A long, thin wire works the rudder of a model glider, and would bow when pushed. This part guides it along the foam fuselage. Stations are in mm aft of the nose.

- The wire is 1.2 mm spring steel. It runs straight from a servo arm at station 206 to a bend at station 734.
- It slides 7.4 mm each way. The bend's curve starts 1.3 mm ahead of station 734 and must not enter the guide.
- The arm also swings the wire's front end sideways by 2.9 mm.
- Foam saddles hold the guide at stations 330 to 345 and 425 to 435. It leaves the boom at 555 and lies in an outside groove from there. Saddles and groove will be cut to its diameter.
- Push: up to 20 N with the servo stalled.
- It must glue to foam, slide without grease and stand damp grass.
- Needed: 10,000 a year.

A constant section and a plain length make this an extruded PVC tube, cut off square. PVC takes glue and lets steel wire slide dry.

The bore is 1.7 mm, so the 1.2 mm wire has 0.5 mm of play and does not bind if the boom bends. The outside is 2.5 mm, for a 0.4 mm wall and a small groove in the foam.

The length is 399 mm, from station 325 to 724. The rear end comes as close to the bend as the stroke allows: at full forward travel about 1 mm remains. The front end stands 5 mm ahead of the first saddle.

That leaves 119 mm of bare wire behind the arm, which flexes to follow the sideways swing. At full forward stroke it grows to 126 mm, which bears 24 N if the tube holds the wire's slope, but 12 N if it does not. A test with the servo stalled must settle that.

The model, in build123d:

```python
"""Rudder sleeve.

Its origin is the middle of its front end, at station 325; z runs aft along the wire.
"""

from build123d import *

FIT = 0.1  # glue line, and play of an insert in its pocket
SPLINE_D = 4.8
SPLINE_H = 3.2
ARM_R, ARM_Z, ARM_W = 11, (2.9, 4.4), 5.5
CLAMP_ROD_Z = 2
JOURNAL_D = 2.5
CLAMP_Z = ARM_Z[1] + FIT
ROD_TAIL = 6
SLEEVE_D = 2.5
SLEEVE_BORE = 1.7
HORN_Y = 15.5
HORN_HOLES = (9, 12, 15)
SANDWICH = 5
CLEVIS_L = 17
CLEVIS_GRIP = 6


def place(origin, x_dir, z_dir):
    return Location(Plane(origin, x_dir=x_dir, z_dir=z_dir))


def spot(location, x=0, y=0, z=0):
    """Where a point of a placed piece lies in the aircraft."""
    return (location * Pos(x, y, z)).position


class Control:
    """A control surface and its four-bar linkage.

    hinge: the middle of the hinge line, x along it, y aft, z away from the horn; leaves: where its hinges stand along x;
    horn_x, seat: where the horn stands, and how far under the hinge; servo: the top of its case, z along its shaft;
    arm: the arm's angle on the servo; knees: where the rod bends; sleeve: the stations that its sleeve spans.
    """

    def __init__(self, hinge, length, leaves, throw, horn_x, seat, servo, arm, knees=(), sleeve=None):
        self.hinge, self.length, self.throw, self.servo, self.sleeve = hinge, length, throw, servo, sleeve
        self.axis = Plane(hinge).x_dir
        self.leaves = [hinge * Pos(x, 0, 0) for x in leaves]
        self.horn = hinge * Location((horn_x, HORN_Y, -seat), (0, 180, 0))
        self.backplate = self.horn * Location((0, 0, -SANDWICH), (0, 180, 0))
        self.arm = servo * Rot(0, 0, arm)
        self.ratio = (seat + HORN_HOLES[-1]) / ARM_R
        self.crank, self.eye = spot(self.arm, ARM_R, 0, CLAMP_Z + CLAMP_ROD_Z), spot(self.horn, 0, -HORN_Y, HORN_HOLES[-1])
        corners = [self.crank, *map(Vector, knees), self.eye]
        self.way, last = (corners[1] - corners[0]).normalized(), (corners[-1] - corners[-2]).normalized()
        shaft = Plane(servo).z_dir
        self.clamp = place(spot(self.arm, ARM_R, 0, CLAMP_Z), self.way - shaft * self.way.dot(shaft), shaft)
        self.clevis = place(self.eye, self.axis, self.axis.cross(last))
        self.rod = [self.crank - self.way * ROD_TAIL, *corners[1:-1], self.eye - last * (CLEVIS_L - CLEVIS_GRIP)]

    def on_rod(self, y):
        """The point of the rod's long straight at station y."""
        return self.crank + self.way * ((y - self.crank.Y) / self.way.Y)


RUDDER_Z = 147
RUDDER_HORN_Z = 120
TAIL_SEAT = SANDWICH / 2
RUDDER_ROD_X = -TAIL_SEAT - HORN_HOLES[-1]
RUDDER = Control(place((0, 878, RUDDER_Z), (0, 0, -1), (1, 0, 0)), 80, (-28, 12), 25, RUDDER_Z - RUDDER_HORN_Z, TAIL_SEAT, Location((-33, 206, 54), (0, 0, 90)), -90,
                 knees=[(RUDDER_ROD_X, 734, 83), (RUDDER_ROD_X, 854, RUDDER_HORN_Z)], sleeve=(325, 724))
ON_FLOOR = (Align.CENTER, Align.CENTER, Align.MIN)


def barrel(d, z, at=Location(), mode=Mode.ADD):
    """A round feature between two heights."""
    with Locations(at * Pos(0, 0, min(z))):
        Cylinder(d / 2, max(z) - min(z), align=ON_FLOOR, mode=mode)


def sleeve_length(control):
    return control.sleeve[1] - control.sleeve[0]


def make_servo_arm():
    with BuildPart() as arm:
        barrel(7, (0.6, ARM_Z[1]))
        with BuildSketch(Plane.XY.offset(ARM_Z[0])):
            with Locations((ARM_R / 2, 0)):
                SlotCenterToCenter(ARM_R, ARM_W)
        extrude(amount=ARM_Z[1] - ARM_Z[0])
        barrel(SPLINE_D, (0, SPLINE_H), mode=Mode.SUBTRACT)
        barrel(2.2, (0, 5), mode=Mode.SUBTRACT)
        barrel(JOURNAL_D + FIT, (0, 5), Pos(ARM_R, 0), Mode.SUBTRACT)  # its outer hole, drilled out for the clamp
        barrel(1, (0, 5), Pos(ARM_R - 4.5, 0), Mode.SUBTRACT)
    return arm.part


arm = make_servo_arm()
d = SLEEVE_D
bore = SLEEVE_BORE
length = sleeve_length(RUDDER)

with BuildPart() as piece:
    with BuildSketch():
        Circle(d / 2)
        Circle(bore / 2, mode=Mode.SUBTRACT)
    extrude(amount=length)

result = piece.part
```
